- At each end of a wafer-cleaning bench a gap remains between the ceiling and the end wall. This part closes it.
- Above is unfiltered air; below is the wafer chamber, which is under slight suction.
- Datum: x from the outside of the bench's end, y from its front, z from the ground.
- End wall: inner face at x 1.5. Ceiling pan: edge at x 52, underside at z 1830.
- A 50 × 50 mm door post of 304 passes through the gap, at x 1.5–51.5 and y 740–790.
- The gap ends at a corner post (y 51.5) and a rear wall (y 1197.5). The rear wall starts at x 26.5; outside that, the gap ends at a post (y 1198.5).
- Two ceiling angles, with their tops at z 1830, start at x 51.5. They cover y 51.5–101.5 and y 1147.5–1197.5.
- It carries no load beyond a light cable bar below.
- Acid fumes; 24 a year, for left and right ends.

A gap of 50.5 mm would let the chamber's suction draw unfiltered air down beside the wafers. A flat plate closes it. I cut it by laser from 3 mm 304, which welds to the posts and is passivated afterwards.

The plate is 1145 mm long and 62 mm wide, so it reaches x 63.5 and laps 11.5 mm under the ceiling pan. At both ends it narrows to 50 mm, because the ceiling angles already lie there at the same height; the steps clear them by 1 mm.

The door post needs a notch 51 mm wide and 50 mm deep, which leaves 0.5 mm on each side of the tube. The 12 mm strip left behind the post keeps the plate in one piece and carries the lap under the pan past it.

The gap is 1146 mm long, and a frame that is welded slightly short wouldn't take a plate of just that length. So the plate has 0.5 mm of play at each end. The slots at the ends, up to 1.5 mm wide, those beside the door post and the unwelded joint along the end wall would still pass unfiltered air; a bead of sealant from above must close them all after passivation.

With no folds and no threads, the plate can be turned over to fit the opposite end.

The part in CadQuery (millimetres):

```python
"""End ledge. Shuts the ceiling against the bench's end wall.

x runs from the wall's inner face (x 1.5 on the bench), y from the bench's front,
z from the plate's mid-thickness (z 1828.5 on the bench).
"""

import cadquery as cq

ROOF_DEPTH = 1250
SKIN = 1.5
WALL_T = 1
TUBE = 50
INSET = SKIN + TUBE
WALL_Y = ROOF_DEPTH - INSET - WALL_T
END_POST_Y = 765
ANGLE_T = 3
LEDGE = 50
END_LEDGE_W = 62
END_PLAY = 0.5  # at each end, for a frame that is welded slightly short

ledge = cq.Workplane("XY", origin=(0, INSET + END_PLAY, 0)).box(
    TUBE, WALL_Y - INSET - 2 * END_PLAY, ANGLE_T, centered=(False, False, True)
)
lip = cq.Workplane("XY", origin=(0, INSET + LEDGE + 1, 0)).box(
    END_LEDGE_W, WALL_Y - INSET - 2 * (LEDGE + 1), ANGLE_T, centered=(False, False, True)
)
post = cq.Workplane("XY", origin=(0, END_POST_Y, 0)).box(
    TUBE, TUBE + 1, ANGLE_T, centered=(False, True, True)
)

result = ledge.union(lip).cut(post)
```
